In a crawler's track tensioner this piece sits between a coil spring and a grease cylinder and slides up to 50 mm along the beam when a stone jams the chain. The spring, 225 mm outside and 135 mm inside, pushes with 102 to 153 kN. A tie rod on the axis holds it preloaded: 56 mm in diameter and pressed into this piece with 0.09 mm of interference, with a 70 mm head 17.5 mm thick that must not stand out of the cylinder's side. The cylinder's 160 mm flange bolts on with four M12 screws on a 134 mm circle.

Welded rails, 143 mm apart in height, guide it at both sides, between walls 274 mm apart; they aren't machined afterwards. Greasy and dirty; 60 a year.

The spring wants a disc and the rails want a flat slider, so the outline is both: a 221 mm disc with two ears, 270 mm across and 140 mm high. Against rails that stay as welded, this leaves 3 mm of play in height and 2 mm at each side.

The thickness is 40 mm. An 18 mm deep recess, 72 mm wide, sinks the rod's head, and 22 mm of steel stays under it. Across the disc, half the preload, 51 kN, works at about 37 mm between the spring's ring and the head's. The section is weakest through two of the screw holes: that is 1.9 kN m on 36,000 mm³, or 53 MPa.

Four M12 threads, 26 mm deep, take the cylinder. Six 8 mm holes in the ears clamp the blank while its outline is milled.

S355 plate is strong enough, and a centring ring for the spring can be welded to it. The blank is flame-cut, then bored, tapped and milled.

The part in build123d (millimetres):

```python
"""Spring seat. z runs along the tie rod from the machine's middle: the spring bears on the face at 545, the cylinder on that at 585. y is upright."""

import cmath
import math
from collections import namedtuple
from build123d import *

Holes = namedtuple("Holes", "at along d depth tap sink pitch ream", defaults=(0, None, None, False))
UP, DOWN = (0, 0, 1), (0, 0, -1)
COARSE = {6: 1, 8: 1.25, 10: 1.5, 12: 1.75, 16: 2, 20: 2.5, 24: 3, 36: 4}


def circle(d, count, z, first=0, centre=0j):
    spots = [centre + cmath.rect(d / 2, math.radians(first + 360 * k / count)) for k in range(count)]
    return [(p.real, p.imag, z) for p in spots]


def paired(points, z):
    return [(hand * x, y, z) for x, y in points for hand in (1, -1)]


BEAM_HALF = 145
SIDE_T = 8
BEAM_INSIDE = BEAM_HALF - SIDE_T
RAIL_GAP = 143
SPRING_D = 225
SPRING_TO = 545
SPRING_SEAT_TO, BLOCK_HEIGHT, BLOCK_OUT = 585, RAIL_GAP - 3, BEAM_INSIDE - 2  # play for a slideway that stays as welded, to ISO 13920 B
TIE_HEAD = (72, 18)
TIE_BODY = 56
CYLINDER_FLANGE = 603
CYLINDER_HOLES = Holes(circle(134, 4, CYLINDER_FLANGE, 45), DOWN, 13.5, CYLINDER_FLANGE - SPRING_SEAT_TO)
SPRING_SEAT_HOLES = Holes([(x, y, SPRING_SEAT_TO) for x, y, _ in CYLINDER_HOLES.at], DOWN, 12, 32, tap=26)
SPRING_SEAT_CLAMP_HOLES = Holes(paired([(108, 28), (108, 0), (108, -28)], SPRING_SEAT_TO), DOWN, 8, SPRING_SEAT_TO - SPRING_TO)
STANDING = (Align.CENTER, Align.CENTER, Align.MIN)


def level(z):
    return Plane.XY.offset(z)


def xy(point):
    return point.real, point.imag


def contour(steps, edge=1, bore=False):
    """The (r, z) corners of a turned surface, with each outside corner chamfered."""
    out = -1 if bore else 1
    radii, ends = [d / 2 for d, _ in steps[1:]], [steps[0]] + [z for _, z in steps[1:]]
    beside = [radii[0] - 9 * out] + radii + [radii[-1] - 9 * out]
    points = []
    for k, r in enumerate(radii):
        first, last = [edge if (r - other) * out > edge else 0 for other in (beside[k], beside[k + 2])]
        points += [(r - out * first, ends[k]), (r, ends[k] + first), (r, ends[k + 1] - last), (r - out * last, ends[k + 1])]
    return list(dict.fromkeys(points))


def outline(points, plane=Plane.XY, radius=0):
    with BuildSketch(plane) as sketch:
        with BuildLine():
            Polyline(*points, close=True)
        make_face()
        if radius:
            fillet(sketch.vertices(), radius)
    return sketch.sketch


def bore(steps, at=0j, edge=1):
    """Cuts a stepped bore and chamfers its edges. Here it starts 2 mm outside the piece, so the edge on the spring's side stays sharp."""
    points = contour(steps, edge, True)
    section = outline(points + [(0, points[-1][1]), (0, steps[0])], Plane((*xy(at), 0), (1, 0, 0), (0, -1, 0)))
    revolve(section, Axis((*xy(at), 0), UP), mode=Mode.SUBTRACT)


def drill(*patterns):
    for holes in patterns:
        with Locations(*[Plane(at, z_dir=holes.along) for at in holes.at]):
            core = holes.d - (holes.pitch or COARSE[holes.d]) if holes.tap else holes.d
            if holes.depth > holes.tap:
                Cylinder(core / 2, holes.depth, align=STANDING, mode=Mode.SUBTRACT)
            if holes.tap:
                Cylinder(holes.d / 2, holes.tap, align=STANDING, mode=Mode.SUBTRACT)
            if holes.sink:
                Cylinder(holes.sink[0] / 2, holes.sink[1], align=STANDING, mode=Mode.SUBTRACT)


def spring_seat_outline():
    """A disc for the spring, with two ears that run between the seat rails."""
    with BuildSketch() as seat:
        Circle(SPRING_D / 2 - 2)
        Rectangle(2 * BLOCK_OUT, BLOCK_HEIGHT)
        fillet(seat.vertices(), 11)
    return seat.sketch


SPRING_SEAT_BORE = [SPRING_TO - 2, (TIE_BODY, SPRING_SEAT_TO - TIE_HEAD[1]), (TIE_HEAD[0], SPRING_SEAT_TO)]

with BuildPart() as seat:
    extrude(level(SPRING_TO) * spring_seat_outline(), SPRING_SEAT_TO - SPRING_TO)
    bore(SPRING_SEAT_BORE)
    drill(SPRING_SEAT_HOLES, SPRING_SEAT_CLAMP_HOLES)

result = seat.part
```
